When a pipe crawler loses power its wheels lock, and the crew drags it out by the cable. Design the point on its tail that takes this pull, so the electrical plug never does.

Datum: the middle of the rear wall's lower edge, z up. The wall is flat aluminium with four M5 threads at y ±18, z 17 and 30. The cable's plug enters on the centreline at z 70; its socket reaches down to z 54, and plug and first bend take 80 mm behind the wall. The cable's shackle has a pin that needs a 10 mm hole, placed beyond that. Stay within 125 mm of the wall.

The pull is 500 N straight back. Now and then someone will also hang the whole crawler from it, which is 128 N upward. Sewage, 400 a year.

The eye must reach past the plug yet hang from screws below it, so an angle does the job: a level plate with one flange down the wall. It is laser-cut from 3 mm stainless 304 with a single bend, which suits both sewage and 400 a year.

The plate's top lies at z 45, 9 mm under the socket. It is 60 wide and 110 long with a round end, and the 10 mm eye sits 97 mm behind the wall.

The straight pull acts 13.5 mm above the upper screws. There the flange has 60 - 11 = 49 mm of width left: 500 x 13.5 / (49 x 3² / 6) = 92 MPa, under half the yield.

Hanging the crawler bends the plate beside its fold: 128 x 90 / (60 x 3² / 6) = 128 MPa, which it survives. At about 200 N upward it would start to yield, so it is no lifting point.

The part in build123d (millimetres):

```python
"""Tow tab. Origin on the rear wall, level with the tab's top."""

from build123d import *

CLEAR = {2: 2.4, 2.5: 2.9, 3: 3.4, 4: 4.5, 5: 5.5}  # ISO 273 medium


def grid(dx, dy, x=0, y=0):
    return [(x + i * dx / 2, y + j * dy / 2) for i in (-1, 1) for j in (-1, 1)]


TAB_T = 3
TAB_W = 60
TAB_L = 110
TAB_DROP = 35
TOW_D = 10
TOW_IN = 13
TAB_HOLES = grid(36, 13, 0, -21.5)
HIGH = (Align.CENTER, Align.CENTER, Align.MAX)


def blind(d, depth):
    """A hole of this depth under each current location."""
    Cylinder(d / 2, depth, align=HIGH, mode=Mode.SUBTRACT)


def outline(points):
    """A polygon through the points, whichever way round they run."""
    area = sum(a[0] * b[1] - b[0] * a[1] for a, b in zip(points, [*points[1:], points[0]]))
    Polygon(*(points if area > 0 else points[::-1]), align=None)


def corner(sketch, point):
    return sketch.vertices().sort_by_distance((*point, 0))[0]


def bent(plane, path, t, r):
    """The section of a sheet of thickness t, whose middle follows the path, with inside bend radius r."""
    ways = [(Vector(*b) - Vector(*a)).normalized() for a, b in zip(path, path[1:])]
    normals = [Vector(-w.Y, w.X) for w in ways]
    mitres = [normals[0], *((a + b) / (1 + a.dot(b)) for a, b in zip(normals, normals[1:])), normals[-1]]
    left, right = ([tuple(Vector(*p) + m * (side * t / 2))[:2] for p, m in zip(path, mitres)] for side in (1, -1))
    with BuildSketch(plane) as section:
        outline(right + left[::-1])
        for k in range(1, len(path) - 1):
            inner, outer = (left, right) if ways[k - 1].cross(ways[k]).Z > 0 else (right, left)
            fillet(corner(section, inner[k]), r)
            fillet(corner(section, outer[k]), r + t)
    return section.sketch


def end_face(end, x):
    """The plane at this distance ahead or behind, facing outward, with z up."""
    return Plane((end * x, 0, 0), x_dir=(0, end, 0), z_dir=(end, 0, 0))


with BuildPart() as tab:
    extrude(bent(Plane.XZ, [(-TAB_L, -TAB_T / 2), (-TAB_T / 2, -TAB_T / 2), (-TAB_T / 2, -TAB_DROP)], TAB_T, TAB_T + 1), amount=TAB_W / 2, both=True)
    with BuildSketch():
        SlotOverall(2 * TAB_L, TAB_W)
        with Locations((TOW_IN - TAB_L, 0)):
            Circle(TOW_D / 2, mode=Mode.SUBTRACT)
    extrude(amount=-TAB_DROP, mode=Mode.INTERSECT)
    fillet(tab.edges().filter_by(Axis.X).group_by(Axis.Z)[0], 4)
    with Locations([end_face(-1, TAB_T) * Pos(*p) for p in TAB_HOLES]):
        blind(CLEAR[5], TAB_T)

result = tab.part
```
